The computer of a sweeping robot sheds 25 W through its base, in a closed dust-proof box. This part takes the heat away under the box's 2 mm aluminium floor. Datum: the middle of the computer's base, x across, y rearward, mm.

- Computer's base: 96 × 150, with M3 threads at (±36, 0) and (±36, 62) for this part.
- Fan below, blowing up: 60 × 60 × 25, centred at (0, 31), with four holes 50 apart and M3 × 30 screws.
- A motor stands in the way ahead of y −35, and a battery tray behind y 110.
- Air up to 40 °C, dusty. The computer should stay within about 20 K of it.

Straight fins under a flat base are a profile, so I extrude them in 6063 and saw to length. The base is 98 wide and 5 thick, and the whole is 45 high. A length of 112, from y −25 to 87, stays clear of the motor and the tray and centres the sink over the fan.

Twelve fins stand 40 mm below the base, but the fan blows only between the two at x ±25, which wall off the four outside them. Its air meets 14 faces: 14 × 40 × 112 mm is 0.063 m². With a fan I expect about 25 W/m²K, so 25 W raise it by 16 K. Fins of 25 mm would give the air only 0.039 m² and rise by 26 K, which misses the 20 K by 6. The six fins in the middle stand at x ±3.3, ±9.9 and ±16.4, so that no gap is under 4.5 and the profile can still be extruded. The fan hangs under the fins, and over 35 mm stay free below it for its air. The joint through the floor adds to the rise, so it needs a test.

Ten fins are 2 mm thick. The two at x ±25 are 6 mm, because the fan's screws are tapped 8 deep into their tips. Between x 28 and 40 I leave out the fins on each side, so that the four screws into the computer and their key have room. These screws clamp sink, floor and computer together.

The model, in CadQuery:

```python
"""Heat sink. Outside the closed box, under the computer: its screws clamp sink, floor and computer together, with thermal paste between them. z = 0 is the sink's top, 2 below the computer's base"""

from math import radians, tan
import cadquery as cq

SIDES = (1, -1)  # left, right

HEAT_SINK_W, HEAT_SINK_L, HEAT_SINK_H, HEAT_SINK_BASE, HEAT_SINK_Y = 98, 112, 45, 5, 31
FIN_XS = (3.3, 9.9, 16.4, 41, 48)  # no gap is under 4.5, so that the profile can be extruded
FIN_T = 2
COOLER_HOLES = 50
COOLER_TAP = 8
HEAT_SINK_SCREWS = [(x, y) for x in (-36, 36) for y in (0, 62)]
COOLER_SCREWS = [(s * COOLER_HOLES / 2, HEAT_SINK_Y + t * COOLER_HOLES / 2) for s in SIDES for t in SIDES]


def tapped_hole(d, depth, pitch):
    """A blind tapped hole that goes up from z = 0, with its drill's run-out and point."""
    core, drilled = (d - pitch) / 2, depth + 2 * pitch
    return (
        cq.Workplane("XZ")
        .polyline([(0, 0), (d / 2, 0), (d / 2, depth), (core, depth), (core, drilled), (0, drilled + core * tan(radians(20)))])
        .close()
        .revolve(360, (0, 0, 0), (0, 1, 0))
    )


def fins(x, t):
    """A pair of fins, left and right, with rounded tips."""
    return (
        cq.Workplane("XY", origin=(0, HEAT_SINK_Y, -HEAT_SINK_H))
        .pushPoints([(s * x, 0) for s in SIDES])
        .box(t, HEAT_SINK_L, HEAT_SINK_H, centered=(True, True, False))
        .faces("<Z")
        .edges("|Y")
        .fillet(0.8)
    )


part = cq.Workplane("XY", origin=(0, HEAT_SINK_Y, -HEAT_SINK_BASE)).box(
    HEAT_SINK_W, HEAT_SINK_L, HEAT_SINK_BASE, centered=(True, True, False)
)

# The fins hang down; two thick ones take the fan's screws.
for x, t in [*[(x, FIN_T) for x in FIN_XS], (COOLER_HOLES / 2, 6)]:
    part = part.union(fins(x, t))

# the fins' roots
part = (
    part.edges("|Y")
    .edges(
        cq.selectors.BoxSelector(
            (-HEAT_SINK_W / 2 + 1, HEAT_SINK_Y - 1, -HEAT_SINK_BASE - 0.01),
            (HEAT_SINK_W / 2 - 1, HEAT_SINK_Y + 1, -HEAT_SINK_BASE + 0.01),
        )
    )
    .fillet(1)
)

part = part.cut(cq.Workplane("XY").pushPoints(HEAT_SINK_SCREWS).circle(3.4 / 2).extrude(-HEAT_SINK_BASE))

hole = tapped_hole(3, COOLER_TAP, 0.5)
for x, y in COOLER_SCREWS:
    part = part.cut(hole.translate((x, y, -HEAT_SINK_H)))

result = part
```
